An arm travels 650 mm up and down in a cabinet's slot at up to 600 mm/s. Bellows above and below a plastic slider seal the slot. Design the plate behind the slider that clamps the bellows' ends.

- Slot: 40 mm wide, in 1.2 mm sheet. The plate runs inside it and must not touch its edges.
- Arm: 30 mm tube through the middle, which is the datum.
- Slider: 42 mm high. Two steps in its back, 0.8 mm deep, leave a land 17 mm high across the middle.
- Bellows: each has a rubber-coated tongue, 1 mm thick and 57 mm wide, reaching 12 mm in from the slider's upper or lower edge.
- Four M3 screws at 15 mm to each side and 15 mm up and down pass through slider and plate into standoffs.
- The slider is centred on the arm before tightening.
- Fat and steam in front. 150 a year.

The tongues must be squeezed evenly but not crushed. Four rings on the plate, one round each screw, do that: they are as thick as the slider's steps are deep and stop the slider hard, so that each 1 mm tongue is left 0.8 mm, a squeeze of a fifth.

I cut it from 2 mm stainless 304 by laser. It is 38 mm wide, for 1 mm of air on each side of the slot, and 42 mm high like the slider, so that it backs the full length of both tongues. Of their width it backs the middle 38 mm; the outer 9.5 mm at each side lie beyond the plate and are not clamped. The bore is 33 mm. With 3.4 mm screw holes, this lets the plate shift while the slider is centred on the arm.

The bore leaves only 2.5 mm of metal at each side. Without the rings, that would be too weak: the standoffs support the plate 15 mm above and below the middle, but the land ends at 8.5 mm, so each screw would bend these strips with a lever of 6.5 mm. At 2.5 x 2 mm they yield (210 MPa) under about 54 N a screw, while an M3 tightened to 0.5 N m pulls with about 800 N. The strips would bow, and the screws, not the land, would then set the tongues' squeeze. Through the rings, the pull goes straight into the standoffs.

The rings are cut from 0.8 mm sheet of the same steel, 6 mm outside and 3.4 mm inside like the plate's screw holes. Two small laser welds at the rim, without filler, keep each in its place; they carry none of the pull, and must stay within the 0.25 mm between ring and tongue. I ask the bellows' designer to open the tongues' screw holes to 6.5 mm, so that they pass over the rings. That leaves 2.75 mm of tongue between each hole and the tongue's end, and just under 2 mm between the hole and the tongue's 32 mm opening for the arm. Corners are rounded to 3 mm, and the plate is tumbled so that no edge cuts the bellows.

The model, in CadQuery:

```python
"""Backing plate. Runs in the cabinet's slot, and backs the middle 38 mm of the bellows' tongues.

Four rings, welded on round the screws, stop the slider and so set the tongues' squeeze.
"""

import cadquery as cq

CLEAR = {3: 3.4, 4: 4.5, 5: 5.5, 6: 6.6, 8: 9.0}  # ISO 273 clearance holes
SLOT_W = 40
SLIDER_H = 42
BACKING_T = 2
TONGUE_ROOM, RING_D = 0.8, 6  # the rings are as thick as the slider's steps are deep; the tongues' holes of 6.5 pass over them
SLIDER_SCREWS = [(x, z) for x in (-15, 15) for z in (-15, 15)]
ARM_D = 30

plate = (
    cq.Workplane("XZ")
    .rect(SLOT_W - 2, SLIDER_H)
    .extrude(-BACKING_T)
    .edges("|Y")
    .fillet(3)
    .faces("<Y")
    .workplane(origin=(0, 0, 0))
    .hole(ARM_D + 3)
    .pushPoints(SLIDER_SCREWS)
    .circle(RING_D / 2)
    .extrude(TONGUE_ROOM)
    .faces("<Y")
    .workplane(origin=(0, 0, 0))
    .pushPoints(SLIDER_SCREWS)
    .hole(CLEAR[3])
)

result = plate
```
